A drone's folding arm is locked open by hand with this piece, which must pull the joint's two halves together and then slide out along the arm to free it. Measured outward from the plane where the halves meet, the inner half has an M38 x 1.5 male thread from -28.3 to -19 and then a 36 mm nose up to 0. The outer half is 36 mm across up to +9, then 30 mm onward, and a screw's head blocks the way from +52. O-rings stand at -30 (39.1 mm outside) and +11 (31.1 mm outside), and a mark at -32 shows the home position. Full thrust bends the joint with 33.5 N m, outdoors and in rain. At six to an aircraft, 600 are needed a year.

The joint needs a pull along the arm and support against bending, and a union nut gives both. It is turned from thick 6061-T6 tube, so thread, bore and mouth are cut in one chucking and run true. It is then anodised.

The thread is 9 mm long, so six turns free it. Beyond it, a 36.1 mm bore sleeves both halves with 0.05 mm of play all round. A 4 mm thick lip with a 30.6 mm hole catches the outer half's step and draws it in.

Outside it is 43 mm across over the thread and 41 at the lip. If the collar took all the bending, the 41 mm section over the sleeve would see 33,500 / 2,700 mm³ = 12 MPa. A smooth outside would give a wet hand poor hold, so the 43 mm part has a straight knurl of 1 mm pitch, 25 mm long and cut before the bore. Its 90° grooves are 0.4 mm deep, which leaves crests 0.2 mm wide; at 0.5 mm they would be knife edges. Under the same bending, the thinnest wall beside the thread would see 33,500 / 2,210 mm³ = 15 MPa.

The mouth is 38.6 mm wide, with a lead-in, and squeezes the first O-ring by 0.25 mm. That friction keeps the collar from shaking loose. The lip closes on the second ring against rain. At 45 mm long, it slides 39 mm before it meets the screw, and its mouth is then 7 mm past the joint.

The model, in CadQuery:

```python
"""Lock collar, with X outward along the arm. The joint's halves meet at x = 40."""

import cadquery as cq

NECK_R, NOSE_R, COLLAR_X, COLLAR_END = 19, 18, 8, 53
THREAD_X = 12
THREAD_END = 21
KNURL_X, KNURL_END, KNURL_ROOT, KNURL_COUNT = 10, 35, 21.1, 135  # straight, of 1 mm pitch and 0.4 deep
MOUTH_R, SLEEVE_X, COLLAR_BORE_R, LIP_X, LIP_R = 19.3, 23.5, NOSE_R + 0.05, 49, 15.3
COLLAR_OUT = [(COLLAR_X, 21), (COLLAR_X + 0.5, 21.5), (37, 21.5), (38, 20.5), (COLLAR_END - 0.3, 20.5), (COLLAR_END, 20.2)]
COLLAR_IN = [(COLLAR_X, MOUTH_R + 0.5), (COLLAR_X + 1, MOUTH_R), (THREAD_X, MOUTH_R), (THREAD_X, NECK_R), (THREAD_END, NECK_R), (THREAD_END, MOUTH_R), (SLEEVE_X, MOUTH_R),
             (SLEEVE_X, COLLAR_BORE_R), (LIP_X, COLLAR_BORE_R), (LIP_X, LIP_R + 0.5), (LIP_X + 0.8, LIP_R), (COLLAR_END, LIP_R)]

collar = (
    cq.Workplane("XY")
    .polyline(COLLAR_IN + COLLAR_OUT[::-1])
    .close()
    .revolve(360, (0, 0, 0), (1, 0, 0))
)

# the knurl's 90 degree grooves give a wet hand hold
groove = cq.Wire.makePolygon([cq.Vector(0, 0), cq.Vector(0.45, -0.45), cq.Vector(0.45, 0.45)], close=True)
knurl = (
    cq.Workplane("YZ", origin=(KNURL_X, 0, 0))
    .polarArray(KNURL_ROOT, 180 / KNURL_COUNT, 360, KNURL_COUNT)
    .eachpoint(lambda loc: groove.moved(loc), True)
    .extrude(KNURL_END - KNURL_X)
)

result = collar.cut(knurl)
```
